The moving electrode of a vacuum capacitor hangs on a steel sleeve of 19.98 mm diameter, and this part keeps the sleeve straight over 12 mm of travel, a million times, in greased air. From its top face as datum, it passes through a 4 mm copper plate whose outer side lies 5 mm down and whose bore is 26.05 mm. A cap with an M26 × 1 thread screws onto the end that stands out. A nut's 24 mm flange lands on the top face as an end stop. Below the plate there is room 41 mm wide, down to 43 mm from the datum, inside a bellows that must breathe out past the sleeve. Sideways load is about 3 N, and play should be 0.02 to 0.05 mm. After fitting, the plate goes through a furnace at 795 °C. 1,000 a year.

Phosphor bronze CuSn5 runs well against greased steel and stays solid to over 900 °C, so it can be brazed into the plate at 865 °C and survive the later furnace runs. Grades richer in tin won't do: with 8 % it starts to melt near 880 °C, with 10 % below 865 °C.

Length keeps the sleeve from tilting, so I use almost all the room: 42 mm. The bore is 20 H6, honed after brazing in case the heat has moved it, and gives at least 0.02 mm of play.

The body is 30 mm in diameter. Its shoulder sits under the plate, and the 26 mm neck passes through and ends in 4 mm of M26 × 1 thread. A relief of 24.4 mm diameter under the thread gives the tool a run-out and keeps filler off the thread.

A groove 2 mm wide and 0.8 mm deep is broached along the whole bore. Without it, air in the bellows would have to squeeze out through greased clearances.

The model, in CadQuery:

```python
"""Guide. Hangs from z = 0, the lower stop; its nose passes the top plate, and the cap screws on it."""

import cadquery as cq

EDGE = 0.3  # edge break
PLATE_T = 4
GUIDE_D, GUIDE_BORE, GUIDE_L, NOSE_H = 30, 20, 42, 5
NOSE_D = 26
NOSE_THREAD_L = 4
NOSE_RELIEF_D, NOSE_RELIEF_L = 24.4, 2  # also keeps the filler out of the thread
VENT_W = 2
VENT_DEPTH = 0.8
THREAD_EDGE = 0.7
NECK_L = NOSE_H + PLATE_T


def half_section(*corners):
    """The outline of a round piece, from corners given as (diameter, z)."""
    return cq.Workplane("XZ").polyline([(d / 2, z) for d, z in corners]).close()


relief = -NOSE_THREAD_L - NOSE_RELIEF_L
guide = (
    half_section((GUIDE_BORE, -GUIDE_L), (GUIDE_D, -GUIDE_L), (GUIDE_D, -NECK_L), (NOSE_D, -NECK_L), (NOSE_D, relief),
                 (NOSE_RELIEF_D, relief), (NOSE_RELIEF_D, -NOSE_THREAD_L), (NOSE_D, -NOSE_THREAD_L), (NOSE_D, 0),
                 (GUIDE_BORE, 0))
    .revolve(360, (0, 0, 0), (0, 1, 0))
    .faces(">Z").edges(cq.selectors.RadiusNthSelector(-1)).chamfer(THREAD_EDGE)
    .faces(">Z").edges(cq.selectors.RadiusNthSelector(0)).chamfer(EDGE)
    .faces("<Z").edges().chamfer(EDGE)
)

# the groove that lets the bellows breathe
vent = (
    cq.Workplane("XY")
    .rect(GUIDE_BORE / 2 + VENT_DEPTH, VENT_W, centered=(False, True))
    .extrude(-GUIDE_L)
)

result = guide.cut(vent)
```
